We need the half of a toy car's gearbox housing that faces the car's middle. Datum: output axis at the origin, x toward the motor, z from the joint face into this half.

- Output journal: 5.9 mm, greased, 220 rpm, 3.1 N. Its collar ends at z = 8.0.
- Steel gear pin: 2 mm, at x = 12, ending at z = 8.0. A 4.2 mm gear hub thrusts toward +z at z = 5.3; its gear sweeps a 9.1 mm radius down to z = 4.
- Motor: 20 mm round, 15 over its flats, front face at x = 25.8, with a 6 mm nose. A strap with 3.9 mm windows pulls rearward from x = 31.3 to hold it.
- Other half: 1.4 mm pegs, 2 long, at (-8.9, ±8.9); 1.7 mm tapping screws at (23, ±4.9), reaching z = 4.4.
- M3 mounting bolts: (20.6, ±8.75), right through.

The car's plate lies 12 mm above the axis. 40,000 a year.

Bearing, pin seat, motor cradle and fixings all open toward the joint, so one ABS moulding with 1° draft can hold them.

The floor lies at z = 8.2, which gives the collar 0.2 mm of end play, and the roof behind it is 1.2 mm thick. That is short for a bearing, so a ring outside lengthens the 6.1 mm bore to 1.6 mm. The pressure is then 3.1 / (5.9 x 1.6) = 0.33 MPa, light enough for greased ABS.

A boss rises from the floor to z = 5.3 as the gear's thrust face. Its 1.97 mm hole grips the pin over 2.7 mm.

The case is 22.4 mm high, which leaves 0.8 mm under the plate. The motor lies in a 12 mm long neck with walls of about 1 mm, and a 3.6 mm wide lug catches the strap. The screws cut their thread in 1.35 mm pilots, and the pegs enter 1.5 mm sockets. There is also a small eye at the front.

The part in CadQuery (millimetres):

```python
"""Gearbox inner half."""

import math
import cadquery as cq

DRAFT = 1.0
SLOPE = math.tan(math.radians(DRAFT))
TAPPER_PILOT = 1.35
CASE_H = 22.4
CASE_HALF = 9.4
CASE_WALL = 1.3
CASE_ROOF = 1.2
CASE_FRONT, MOTOR_X, NECK_END, NECK_HALF = -11.2, 25.8, 37.8, 8.7
CASE_FLOOR = CASE_HALF - CASE_ROOF
BOLT_X, BOLT_PITCH, BOLT_HOLE = 20.6, 17.5, 3.2
CASE_BOLTS = [(BOLT_X, side * BOLT_PITCH / 2) for side in (-1, 1)]
CASE_SCREWS = [(23.0, 4.9), (23.0, -4.9)]
PEGS, PEG_D, PEG_H = [(-8.9, 8.9), (-8.9, -8.9)], 1.4, 2.0
LUG_X, LUG_L, LUG_W = 32.5, 2.4, 3.6
MODULE = 0.5
WHEEL_TEETH = 32
MID_TEETH = 16
PIN_X = MODULE * (WHEEL_TEETH + MID_TEETH) / 2
PIN_SEAT = 1.97
GEAR_PIN_Z = -8.0
JOURNAL_D = 5.9
CROWN_BOSS = -5.3
MOTOR_D = 20.0
MOTOR_FLATS = 15.0


def double_d(plane, diameter, flats):
    r, y = diameter / 2, flats / 2
    x = math.sqrt(r**2 - y**2)
    return (
        cq.Workplane(plane)
        .moveTo(-x, -y)
        .lineTo(x, -y)
        .threePointArc((r, 0), (x, y))
        .lineTo(-x, y)
        .threePointArc((-r, 0), (-x, -y))
        .close()
        .val()
    )


def case_half():
    """What the two halves share: gear room, motor neck, strap lug, front eye and bolt holes. The joint face is z = 0."""
    plan = cq.Sketch().rect(MOTOR_X - CASE_FRONT, CASE_H).vertices("<X").fillet(4).reset()
    half = (
        cq.Workplane("XY", origin=((CASE_FRONT + MOTOR_X) / 2, 0, 0))
        .placeSketch(plan)
        .extrude(CASE_HALF, taper=DRAFT)
        .faces(">Z")
        .edges()
        .fillet(0.6)
    )

    section = (
        cq.Sketch()
        .circle(CASE_H / 2 - 0.1)
        .push([(0, NECK_HALF / 2)])
        .rect(CASE_H, NECK_HALF, mode="i")
        .reset()
    )
    neck = (
        cq.Workplane("YZ", origin=(MOTOR_X - 1, 0, 0))
        .placeSketch(section)
        .extrude(NECK_END - MOTOR_X + 1)
    )
    neck_end = cq.Plane(origin=(NECK_END, 0, 0), xDir=(0, 1, 0), normal=(1, 0, SLOPE))
    neck = neck.cut(cq.Workplane(neck_end).rect(2 * CASE_H, 2 * CASE_H).extrude(5))

    eye = (
        cq.Workplane("XY", origin=(CASE_FRONT - 2, 0, 0))
        .box(6, 5, 1.2, centered=(True, True, False))
        .edges("|Z")
        .fillet(0.8)
    )
    lug = cq.Workplane("XY", origin=(LUG_X, 0, NECK_HALF - 0.5)).box(
        LUG_L, LUG_W, 2.3, centered=(True, True, False)
    )
    half = half.union(neck).union(eye).union(lug)

    room_r = CASE_H / 2 - CASE_WALL
    corner = room_r - 7
    bay_y = 5.8 / 2
    bay_x = PIN_X + math.sqrt(room_r**2 - bay_y**2)
    bay_end = MOTOR_X - CASE_WALL
    diagonal = room_r * math.sqrt(0.5)
    room = (
        cq.Workplane("XY")
        .moveTo(-room_r, corner)
        .lineTo(-room_r, -corner)
        .tangentArcPoint((-corner, -room_r), relative=False)
        .lineTo(PIN_X, -room_r)
        .threePointArc((PIN_X + diagonal, -diagonal), (bay_x, -bay_y))
        .lineTo(bay_end, -bay_y)
        .lineTo(bay_end, bay_y)
        .lineTo(bay_x, bay_y)
        .threePointArc((PIN_X + diagonal, diagonal), (PIN_X, room_r))
        .lineTo(-corner, room_r)
        .tangentArcPoint((-room_r, corner), relative=False)
        .close()
        .extrude(CASE_FLOOR, taper=DRAFT)
    )
    seat = cq.Plane(
        origin=(MOTOR_X - SLOPE * MOTOR_FLATS / 2, 0, 0), xDir=(0, 1, 0), normal=(1, 0, -SLOPE)
    )
    motor = cq.Solid.extrudeLinear(
        double_d(seat, MOTOR_D + 0.1, MOTOR_FLATS + 0.1), [], cq.Vector(NECK_END, 0, 0)
    )
    motor_boss = cq.Workplane("YZ", origin=(MOTOR_X, 0, 0)).circle(3.1).extrude(2, both=True)
    half = half.cut(room).cut(motor).cut(motor_boss)

    half = half.union(cq.Workplane("XY", origin=(0, 0, CASE_HALF - 0.5)).circle(4.2).extrude(0.9))
    half = half.cut(cq.Workplane("XY").circle(JOURNAL_D / 2 + 0.1).extrude(CASE_H, both=True))
    half = half.cut(
        cq.Workplane("XY").center(CASE_FRONT - 2.7, 0).circle(1.3).extrude(CASE_H, both=True)
    )
    for x, y in CASE_BOLTS:
        half = half.cut(
            cq.Solid.makeCone(BOLT_HOLE / 2 + 0.09, BOLT_HOLE / 2, CASE_HALF, pnt=cq.Vector(x, y, 0))
        )
    return half


boss_z = -CROWN_BOSS
boss = cq.Solid.makeCone(2.2, 2.3, CASE_FLOOR - boss_z + 0.2, pnt=cq.Vector(PIN_X, 0, boss_z))
pin_seat = (
    cq.Workplane("XY", origin=(PIN_X, 0, boss_z)).circle(PIN_SEAT / 2).extrude(-GEAR_PIN_Z - boss_z)
)
screws = cq.Workplane("XY").pushPoints(CASE_SCREWS).circle(TAPPER_PILOT / 2).extrude(6)
pegs = cq.Workplane("XY").pushPoints(PEGS).circle(PEG_D / 2 + 0.05).extrude(PEG_H + 1)

result = case_half().union(cq.Workplane(obj=boss)).cut(pin_seat).cut(screws).cut(pegs)
```
